A gearmotor has to ride on a robot's forearm, beside a thin aluminium tube 44.45 mm across with a 1.6 mm wall. Its output runs parallel to the tube and drives a flexible shaft towards the hand.

The motor's gearbox is 36 mm square. Its face has a 19.9 mm spigot, 2 mm high, and four M4 threads on a 28 mm square. The flexible shaft's casing ends in a 19.9 mm boot, which must be held in line with the motor from the other side.

The motor weighs 550 g and stalls at 2.2 N m. We want no extra holes in the tube, and the motor should be adjustable along it. Only one is made, so no castings.

Since the tube may not be drilled, the part grips it: a 10 mm plate milled from 6061, with a 44.45 mm bore, a 2 mm slit and one M4 screw across two ears. Stall torque asks for 2.2 / 0.022 = 100 N of friction at the tube, which an M4 screw gives easily. Loosened, the clamp slides.

The motor's axis is 42 mm from the tube's. Half the gearbox is 18 mm and the tube's radius 22.2 mm, so 1.8 mm stays free between them.

One 20 mm hole takes the motor's spigot from one side and the boot from the other, which lines them up. An M4 set screw from the edge, 6 mm from the motor's face, locks the boot. Four 4.5 mm holes hold the motor. The outline narrows from 62 mm round the tube to 42 mm at the motor to save weight.

CAD program (build123d, mm):

```python
"""Claw motor clamp."""

import math
from build123d import *

def sin(degrees):
    return math.sin(math.radians(degrees))


def tan(degrees):
    return math.tan(math.radians(degrees))


SIDES = (-1, 1)
X, Y, Z = Vector(1, 0, 0), Vector(0, 1, 0), Vector(0, 0, 1)
PITCH = {3: 0.5, 4: 0.7, 5: 0.8, 6: 1.0, 8: 1.25}
CLEAR = {3: 3.4, 4: 4.5, 5: 5.5, 6: 6.6, 8: 9.0}
CHAMFER = 0.5
SLIT = 2
MOTOR_SCREWS = [(a * 14, b * 14) for a in SIDES for b in SIDES]
MOTOR_PILOT = 20
TIP_D = 44.45
CLAW_MOTOR_Y = -42
CLAMP_T = 10
CLAMP_SCREW_Y = 35
BOOT_SCREW_Z = 6
features = []  # a record of the features as they are made; the solid does not depend on it


def feature(kind, **sizes):
    features.append(dict(kind=kind, **sizes))


HIGH = (Align.CENTER, Align.CENTER, Align.MAX)


def rounded(corners, radius=0.0):
    """A face through corners (x, y) or (x, y, its own radius)."""
    spots = [Vector(c[0], c[1]) for c in corners]
    ends, edges = [], []
    for k, (corner, here) in enumerate(zip(corners, spots)):
        r = corner[2] if len(corner) > 2 else radius
        back, on = (spots[k - 1] - here).normalized(), (spots[(k + 1) % len(spots)] - here).normalized()
        half = back.get_angle(on) / 2
        ends.append((here + back * r / tan(half), here + on * r / tan(half)))
        if r:
            edges.append(Edge.make_three_point_arc(ends[-1][0], here + (back + on).normalized() * (r / sin(half) - r), ends[-1][1]))
    edges += [Edge.make_line(a[1], b[0]) for a, b in zip(ends, ends[1:] + ends[:1]) if (a[1] - b[0]).length > 1e-6]
    face = Face(Wire(edges))
    return face if face.normal_at().Z > 0 else -face


def plate(sketch, thickness):
    extrude(sketch, amount=thickness, dir=Z)
    feature("plate", face=sketch.face(), thickness=thickness)


def drill(d, spots, depth, way=-Z, blind=False, tap=False, ream=False, sink=0, pitch=None, together=False):
    """Holes from the spots along way. A blind one ends in the drill's point, a tapped one three pitches past its thread.
    together: they are drilled and reamed through this piece and its mate at once."""
    pitch = pitch or (PITCH[d] if tap else 0)
    core = round((d - pitch) * 20) / 20 if tap else d
    deep = depth + 3 * pitch * blind
    section = [(0, 0), *([(sink / 2, 0), (d / 2, (sink - d) / 2)] if sink else [(d / 2, 0)]), (d / 2, depth)]
    section += [(core / 2, depth), (core / 2, deep)] if blind and tap else []
    section += [(0, deep + blind * core / 2 / tan(59))]
    tool = Solid.revolve(Plane.XZ * rounded(section), 360, Axis.Z)
    add([Plane(spot, z_dir=way) * tool for spot in spots], mode=Mode.SUBTRACT)
    feature("holes", d=d, core=core, spots=[Vector(s) for s in spots], way=way, depth=depth, deep=deep, blind=blind, pitch=pitch, ream=ream, sink=sink, together=together)


def seat(d, at, top, depth):
    """A bored seat, here for the tube, chamfered at its upper mouth."""
    with Locations((*at, top)):
        Cylinder(d / 2, depth, align=HIGH, mode=Mode.SUBTRACT)
        Cone(d / 2, d / 2 + CHAMFER, CHAMFER, align=HIGH, mode=Mode.SUBTRACT)
    feature("seat", d=d, at=at, top=top, depth=depth)


def slit(way, reach, thickness):
    """A saw cut from a clamp's bore outward."""
    extrude(rounded([(*(way * r + way.cross(Z) * s * SLIT / 2),)[:2] for r, s in ((0, -1), (reach, -1), (reach, 1), (0, 1))]), amount=thickness, dir=Z, mode=Mode.SUBTRACT)
    feature("slit", way=way, reach=reach, thickness=thickness)


far = CLAW_MOTOR_Y - 21
with BuildPart() as clamp:
    with BuildSketch() as outline:
        half = [(21, far, 4), (21, -38, 10), (31, -18, 20), (31, 18, 20), (12, 26, 6.5), (12, CLAMP_SCREW_Y + 6, 2)]
        add(rounded(half + [(-x, y, r) for x, y, r in half[::-1]]))
    plate(outline.sketch, CLAMP_T)
    seat(TIP_D, (0, 0), CLAMP_T, CLAMP_T)
    slit(Y, CLAMP_SCREW_Y + 6, CLAMP_T)
    drill(MOTOR_PILOT, [(0, CLAW_MOTOR_Y, CLAMP_T)], CLAMP_T)
    drill(CLEAR[4], [(x, CLAW_MOTOR_Y + y, CLAMP_T) for x, y in MOTOR_SCREWS], CLAMP_T)
    drill(CLEAR[4], [(-12, CLAMP_SCREW_Y, CLAMP_T / 2)], 11, X)
    drill(4, [(12, CLAMP_SCREW_Y, CLAMP_T / 2)], 11, -X, tap=True)
    drill(4, [(21, CLAW_MOTOR_Y, BOOT_SCREW_Z)], 12, -X, tap=True)  # locks the flexible shaft's boot

result = clamp.part
```
